- A toy robot's arm swings about its shoulder by hand and must stay put in steps. This piece does not turn; a spring presses it against the turning stub.
- Datum: shoulder axis, at the stub's face; distances run inward.
- Stub face: 24 radial vee grooves, 0.7 mm deep, flanks near 45°, from radius 6.4 to the rim at 10.3.
- Stub post: 5.4 mm at its tip, 5.6 at the face, ending at 9.8 mm, where a 12 mm washer is screwed on.
- Spring: 11 mm outside, 9 inside, standing on the washer; 7.5 mm long at 15 N, 3.3 N/mm.
- Torso: two walls, above and below the axis, 21.6 mm apart level with it; their draft brings them to 21.4 mm apart at 10.6 mm in front of it and behind it.
- Holding torque: at least 0.1 N m.
- 120,000 a year, two for each robot.

The disc has to slide on the post, click over grooves and never turn. Acetal slides well on the stub and wears little, and it moulds in one simple tool.

- **Against turning:** a square plate, 21.2 mm wide and 2.3 thick, between the torso's walls. It can rock only about 0.8° each way.
- **Clicks:** eight ridges 0.66 mm high, one in every third groove. As they climb out the spring gives up to 15 + 0.66 × 3.3 = 17 N. On 47° flanks at 8.25 mm radius that is 17 × 1.06 × 8.25 = 0.15 N m before friction.
- **Hub:** 8.4 to 8.5 mm across, it centres the spring. It ends 8.7 mm from the face, so it meets the washer after 1.1 mm of travel. That is enough for the ridges to leave the grooves, and it keeps the spring from being crushed.
- **Bore:** 5.7 mm at the hub's end, widening toward the stub as the post does.

The part in OpenSCAD (millimetres):

```openscad
// Detent disc. Z = 0 is the stub's face and Z points outward, into the stub, so plate and hub lie at negative Z.

$fn = 96;
eps = 0.01;

PIN_DRAFT = 0.5;
LARGE_BOSS = 5.4;
LEAD_IN = 0.4;

DETENT_SIDE = 21.2;
DETENT_CORNER = 2;
CLICK_DEPTH = 0.7;
DETENT_HIGH = 2.3;
DETENT_TRAVEL = 1.1;
SHOULDER_SPRING_FITTED_LENGTH = 7.5;

hub = DETENT_HIGH + SHOULDER_SPRING_FITTED_LENGTH - DETENT_TRAVEL;

// A round pin or hole from one height up to another; d holds at start, and it widens by draft.
module pin(start, end, d, draft = 0) {
    long = end - start;
    translate([0, 0, start])
        cylinder(h = long, r1 = d / 2, r2 = d / 2 + long * tan(draft));
}

// The chamfer of a bore whose mouth lies at that height and opens upward.
module lead_in(mouth, d, deep = LEAD_IN) {
    pin(mouth - deep - 0.1, mouth + 0.1, d - 0.2, 45);
}

// Radial vee ridges that stand on the plane.
module clicks(count, ease = 0) {
    foot = 0.75 + 0.2 - ease / 5;
    top = CLICK_DEPTH - ease / 5;
    for (k = [0 : count - 1])
        rotate([0, 0, k * 360 / count])
            translate([6.4 + ease, 0, 0])
                rotate([90, 0, 90])
                    linear_extrude(4.3 - 5 * ease)
                        polygon([[-foot, -0.2], [foot, -0.2], [0.1, top], [-0.1, top]]);
}

difference() {
    union() {
        translate([0, 0, -DETENT_HIGH])
            linear_extrude(DETENT_HIGH)
                offset(r = DETENT_CORNER)
                    square(DETENT_SIDE - 2 * DETENT_CORNER, center = true);
        clicks(8, ease = 0.2);
        pin(-hub, -1, 8.4, PIN_DRAFT);
    }
    pin(-hub - eps, 1, LARGE_BOSS + 0.3 - 2 * eps * tan(PIN_DRAFT), PIN_DRAFT);
    lead_in(0, LARGE_BOSS + 0.45);
}
```
